Design the ring that turns a lathe chuck's key movement into jaw movement. It turns on a 103.98 mm hub in a cavity 192 mm across. With z measured from the chuck's face, the cavity floor is at −23 and a backing ring, radius 52.3 to 64, is at −45.15.

In front, three jaws at 0, 120 and 240° reach in with teeth 4.8 mm thick at 10 mm radial pitch, from z −22.7 to −27. Their flanks are curved to R50 and R110, and each jaw's teeth lie 3.33 mm further out than the last. Three teeth of each must bear when the third tooth of the outermost jaw is at 84 mm radius.

Behind, 10-tooth bevel pinions, module 3, 20°, with 2.9 mm addendum and +0.25 profile shift, cut for a 63-tooth mate of 1.8 mm addendum, lie on z −54 between radius 72 and 94. One of them is turned with 150 Nm; clockwise must close the jaws. Each jaw grips with 15 kN, 24 at worst, and must hold when the key is gone. It is greased, and turns at 2,000 rpm with the chuck. Yearly need: 2,000.

The jaws' 10 mm tooth pitch fixes the spiral's pitch. Starting at 55.5 mm radius, it has a lead angle of 1.6°, far below the friction angle, so the grip locks itself. It runs 3.7 turns to 92 mm, which keeps a turn outside the third tooth. It grows anticlockwise, so that a clockwise key closes the jaws.

The thread is 5 mm thick and about 5 mm high. R1 roots ease the bending stress, and a 0.7 mm chamfer on the crest clears the same radius on the jaw teeth. Its ends are round.

The back carries 63 bevel teeth. A trough inside them gives the cutter somewhere to run out, and a flat land out to 63 mm faces the backing ring. The ring is 21.96 mm thick, for 0.19 mm of end float.

20MnCr5 is drop forged, because cutting rings from 190 mm bar would waste the core. The teeth are case hardened to about 60 HRC, the bore, faces and spiral flanks ground, and the ring balanced.

CAD program (FreeCAD, mm):

```python
"""Scroll."""

from math import acos, atan2, cos, hypot, pi, radians, sin, tan
import FreeCAD as App
import Part
from FreeCAD import Vector

PLAY = 0.04  # between the ring's front and the cavity floor
EDGE = 0.5  # small chamfers
BODY_R = 125
SCROLL_BORE_R = 52
CAVITY_FLOOR = -23
SLOT_FLOOR = -28
PITCH, THREAD_W = 10, 5
THREAD_ROOT, CREST_CHAMFER = 1, 0.7  # radius at the roots of spiral and jaw teeth, and the chamfer that clears it
SPIRAL_R, SPIRAL_START, SPIRAL_ARCS, ARC = 55.5, 120, 44, 30  # first radius and angle, arcs, degrees of each
SPIRAL_EYE = PITCH * ARC / 360 / (2 * sin(radians(ARC / 2)))  # the arcs' centres lie on this radius
SCROLL_R, SCROLL_FRONT, SCROLL_BACK = 95, CAVITY_FLOOR - PLAY, -45
LAND_R, TROUGH_FLOOR = 63, -38.5  # thrust land, and the trough in which the bevel teeth end
MODULE, PRESSURE, BACKLASH = 3, radians(20), 0.3  # two thirds of the backlash come off the scroll's stronger teeth
PINION_TEETH, SCROLL_TEETH = 10, 63
PINION_ADDENDUM, SCROLL_ADDENDUM, SHIFT = 2.9, 1.8, 0.25
TOE = 72
CONE_DISTANCE = MODULE / 2 * hypot(PINION_TEETH, SCROLL_TEETH)
SCROLL_TIP_SLOPE = tan(atan2(PINION_TEETH, SCROLL_TEETH) - atan2(SCROLL_ADDENDUM, CONE_DISTANCE))
PINION_Z = -54
UP = Vector(0, 0, 1)


def polar(r, angle):
    return Vector(r * cos(radians(angle)), r * sin(radians(angle)), 0)


def turned(outline):
    """The solid of an (r, z) outline about z."""
    points = [Vector(r, 0, z) for r, z in outline]
    return Part.Face(Part.makePolygon(points + points[:1])).revolve(Vector(0, 0, 0), UP, 360)


def arc(centre, radius, start, angle):
    return Part.makeCircle(radius, centre, UP, start, start + angle)


def spiral_arc(k, offset=0):
    """Centre, radius and first angle of the spiral's k-th arc, offset outward from the thread's middle."""
    start = SPIRAL_START + k * ARC
    return polar(SPIRAL_EYE, start + ARC / 2 + 90), SPIRAL_R + offset + PITCH * (k + 0.5) * ARC / 360, start


def round_end(k, turn):
    """Half circle around the thread's middle at the start of the k-th arc."""
    centre, radius, start = spiral_arc(k)
    return arc(centre + polar(radius, start), THREAD_W / 2, start + turn, 180)


def gap_section(teeth, mate, width, addendum, dedendum):
    """Half a bevel tooth gap on the back cone, from the pitch point: its involute flank, root end first."""
    pitch_r = CONE_DISTANCE * teeth / mate
    base_r = pitch_r * cos(PRESSURE)

    def flank(r):
        roll = acos(min(1, base_r / r))
        half = width / 2 / pitch_r + tan(roll) - roll - tan(PRESSURE) + PRESSURE
        return Vector(r * cos(half) - pitch_r, r * sin(half), 0)

    low, high = pitch_r - dedendum, pitch_r + addendum + MODULE / 3
    return [flank(low + (high - low) * k / 6) for k in range(7)]


WIDTH_SHIFT = 2 * SHIFT * MODULE * tan(PRESSURE)
SCROLL_GAP = gap_section(SCROLL_TEETH, PINION_TEETH, pi * MODULE / 2 + 2 * BACKLASH / 3 + WIDTH_SHIFT, SCROLL_ADDENDUM, PINION_ADDENDUM)


def spline(points):
    curve = Part.BSplineCurve()
    curve.interpolate(points)
    return curve.toShape()


def tooth_gap(flank, teeth, mate):
    """One gap with a round root, tapering to the pitch cone's apex at the origin."""
    cone = atan2(teeth, mate)
    along, outward = Vector(sin(cone), 0, cos(cone)), Vector(cos(cone), 0, -sin(cone))
    sections = []
    for distance in (TOE - MODULE / 2, CONE_DISTANCE + MODULE / 2):
        side = [p * (distance / CONE_DISTANCE) for p in flank]
        other = [Vector(p.x, -p.y, 0) for p in side]
        first = spline(side)
        # The root's arc is tangent to both flanks, with its centre on the gap's middle
        tangent = first.tangentAt(first.FirstParameter)
        root = side[0]
        centre_x = root.x + root.y * tangent.y / tangent.x
        bottom = Vector(centre_x - hypot(root.x - centre_x, root.y), 0, 0)
        section = Part.Wire([
            Part.makeLine(other[-1], side[-1]),
            first,
            Part.Arc(side[0], bottom, other[0]).toShape(),
            spline(other)])
        section.Placement = App.Placement(along * distance, App.Rotation(outward, Vector(0, 1, 0), along))
        sections.append(section)
    return Part.makeLoft(sections, True, True)


def scroll_tip(r):
    return PINION_Z + r * SCROLL_TIP_SLOPE


scroll = Part.makeCylinder(BODY_R, SLOT_FLOOR - SCROLL_BACK, Vector(0, 0, SCROLL_BACK))

# Spiral thread with round ends, round roots and a chamfered crest
inner, outer = ([arc(*spiral_arc(k, side * THREAD_W / 2), ARC) for k in range(SPIRAL_ARCS)] for side in (-1, 1))
outline = Part.Wire([round_end(0, 180)] + outer + [round_end(SPIRAL_ARCS, 0)] + inner[::-1])
thread = Part.Face(outline).extrude(Vector(0, 0, SCROLL_FRONT - SLOT_FLOOR))
thread.translate(Vector(0, 0, SLOT_FLOOR))
scroll = scroll.fuse(thread)
roots = [e for e in scroll.Edges if abs(e.CenterOfMass.z - SLOT_FLOOR) < 0.01 and e.Curve.Radius < SCROLL_R]
scroll = scroll.makeFillet(THREAD_ROOT, roots)
crest = [e for e in scroll.Edges if abs(e.CenterOfMass.z - SCROLL_FRONT) < 0.01]
scroll = scroll.makeChamfer(CREST_CHAMFER, crest)

# Bore, rim and back
scroll = scroll.common(turned([
    (SCROLL_BORE_R, CAVITY_FLOOR), (SCROLL_R, CAVITY_FLOOR), (SCROLL_R, scroll_tip(SCROLL_R)),
    (TOE, scroll_tip(TOE)), (TOE, TROUGH_FLOOR), (LAND_R, TROUGH_FLOOR), (LAND_R, SCROLL_BACK),
    (SCROLL_BORE_R + EDGE, SCROLL_BACK), (SCROLL_BORE_R, SCROLL_BACK + EDGE)]))

# Bevel teeth
gap = tooth_gap(SCROLL_GAP, SCROLL_TEETH, PINION_TEETH).translated(Vector(0, 0, PINION_Z))
scroll = scroll.cut([gap.rotated(Vector(0, 0, 0), UP, k * 360 / SCROLL_TEETH) for k in range(SCROLL_TEETH)])

result = scroll
Part.show(result)
```
